We need a push button between a finger and a switch inside a toy's belly. Datum: the upper face of a ledge in the belly, on the button's axis, z up; the finger comes from below.

- The hole through the ledge is 4.3 mm. Above the ledge the bore is 5.6 mm.
- The belly's outer face is at z -3.5, with a finger dish round the hole.
- The switch has a 2 mm square stem that ends at z 0.8. Its body begins at z 4.2. The stem travels 1.5 mm up.

The button must never drop out, even if it comes off the stem. It must not be pressed by the floor when the toy lands flat. Push is up to 10 N, indoors. 100,000 a year.

The ledge can keep the button in, so I give it a collar that is too big for the hole. The collar is 5.3 mm across and sits 0.2 mm above the ledge, overlapping it by almost 0.5 mm except at one flat.

Below it a 4 mm stem reaches down to z -2.7. That is 0.8 mm inside the belly, so a flat floor cannot press it. Its end is rounded by 0.6 mm for the finger.

A square socket, 1.96 mm wide and 1.6 mm deep, presses lightly on the switch's stem. The button's top is at z 2.4, and after 1.5 mm of travel it is still 0.3 mm short of the switch's body.

I mould it in ABS. The gate is on a flat of the collar, 2.1 mm from the axis and 0.7 mm inside the bore, so what is left of it cannot rub.

CAD program (FreeCAD, mm):

```python
"""Power button. Its collar lies behind a ledge of the belly, so that it cannot drop out. A flat on the collar keeps the gate's vestige 0.7 off the bore.
The solid's z 0 is the finger's end, 2.7 below the ledge's upper face. BUTTON_Z, BUTTON_LEDGE_Z and STEM_Z are heights in the toy, where that face is at 12."""

import math
import FreeCAD as App
import Part
from FreeCAD import Vector

DRAFT = 0.7
PLAY = 0.2
PRESS = 0.04
STEM_W = 2
STEM_Z = 12.8
BUTTON_D, BUTTON_COLLAR_D, BUTTON_FLAT, BUTTON_Z, BUTTON_LEDGE_Z, BUTTON_L = 4, 5.3, 2.1, 9.3, 12, 5.1


def tan(angle):
    return math.tan(math.radians(angle))


shoulder, socket = BUTTON_LEDGE_Z + PLAY - BUTTON_Z, (STEM_W - PRESS) / 2
collar_h = BUTTON_L - shoulder

finger = Part.makeCone(BUTTON_D / 2 - shoulder * tan(DRAFT), BUTTON_D / 2, shoulder)
finger = finger.makeFillet(0.6, [e for e in finger.Edges if e.CenterOfMass.z < 0.01])

collar = Part.makeCone(BUTTON_COLLAR_D / 2 - collar_h * tan(DRAFT), BUTTON_COLLAR_D / 2, collar_h, Vector(0, 0, shoulder))
button = finger.fuse(collar)

flat = Part.Face(Part.makePolygon([
    Vector(-BUTTON_D, BUTTON_FLAT, BUTTON_L),
    Vector(-BUTTON_D, BUTTON_D, BUTTON_L),
    Vector(-BUTTON_D, BUTTON_D, shoulder),
    Vector(-BUTTON_D, BUTTON_FLAT - collar_h * tan(DRAFT), shoulder),
    Vector(-BUTTON_D, BUTTON_FLAT, BUTTON_L),
])).extrude(Vector(2 * BUTTON_D, 0, 0))
button = button.cut(flat)

socket_z = STEM_Z - BUTTON_Z
button = button.cut(Part.makeBox(2 * socket, 2 * socket, BUTTON_L - socket_z, Vector(-socket, -socket, socket_z)))

result = button.removeSplitter()
Part.show(result)
```
